- Locates a 4.8 kg battery, 250 × 170 × 115 mm, on the floor of a mobile robot.
- Datum: battery centre on the floor; x along its 250 mm side.
- The floor has six upright M6 studs, at x ±146 and y −60, 0 and 60.
- A strap over the battery holds it down and along x. Its feet, 40 mm wide, land on the tray at the two middle studs.
- The battery stands on a soft pad, 4 mm thick when loaded.
- The tray must stop movement along y. In a skid the battery pushes with up to 38 N.
- Fuses and a contactor leave 328 mm along x and 215 mm along y.
- Dry inside, with some condensation. 200 a year.

With the strap taking care of x and of lifting, the tray only needs a base on the studs and a stop along each long side. One 2 mm sheet of 5052 with two bends does that. It needs no coating indoors.

The lips stand 172 mm apart inside, so the battery drops in with 1 mm to spare on each side. They rise 26 mm from the floor, which leaves 20 mm against the battery above sheet and pad. They run its full 250 mm, so 38 N is spread thinly and the case is not marked.

The base is 320 mm long, enough to carry the strap's feet beyond the studs and still clear the fuses. Its six holes are 6.6 mm. Two windows of 80 × 110 mm take out about 95 g and leave a 30 mm bar between them under the battery's middle.

CAD program (CadQuery, mm):

```python
"""Battery tray."""

import math
import cadquery as cq

SIDES = (1, -1)

SHEET = 2
CLEAR = {3: 3.4, 4: 4.5, 5: 5.5, 6: 6.6, 8: 9}
BATTERY = (250, 170, 115)
BATTERY_TRAY_X = 160
BATTERY_LIP = 26
BATTERY_STUD_X = 146
BATTERY_STUD_Y = 60


def pair(x, y):
    return [(side * x, y) for side in SIDES]


def four(x, y):
    return pair(x, y) + pair(x, -y)


BATTERY_STUDS, STRAP_STUDS = four(BATTERY_STUD_X, BATTERY_STUD_Y), pair(BATTERY_STUD_X, 0)

BEND = 2 * SHEET  # outer radius of the bends
DIAGONAL = math.sqrt(0.5)

edge = BATTERY[1] / 2 + 1 - SHEET

windows = (
    cq.Workplane("XY")
    .rarray(110, 1, 2, 1)
    .rect(80, 110)
    .extrude(SHEET)
    .edges("|Z")
    .fillet(12)
)

floor = (
    cq.Workplane("XY")
    .rect(2 * BATTERY_TRAY_X, 2 * edge)
    .extrude(SHEET)
    .cut(windows)
    .faces(">Z")
    .workplane(origin=(0, 0, 0))
    .pushPoints(BATTERY_STUDS + STRAP_STUDS)
    .hole(CLEAR[6])
)

# Bend and upright lip, drawn in section
lip = (
    cq.Workplane("YZ")
    .moveTo(edge, 0)
    .threePointArc(
        (edge + BEND * DIAGONAL, BEND - BEND * DIAGONAL),
        (edge + BEND, BEND),
    )
    .lineTo(edge + BEND, BATTERY_LIP)
    .lineTo(edge + BEND - SHEET, BATTERY_LIP)
    .lineTo(edge + BEND - SHEET, BEND)
    .threePointArc(
        (edge + (BEND - SHEET) * DIAGONAL, BEND - (BEND - SHEET) * DIAGONAL),
        (edge, SHEET),
    )
    .close()
    .extrude(BATTERY[0] / 2, both=True)
    .edges("|Y and >Z")
    .fillet(8)
)

result = floor.union(lip).union(lip.mirror("XZ"))
```
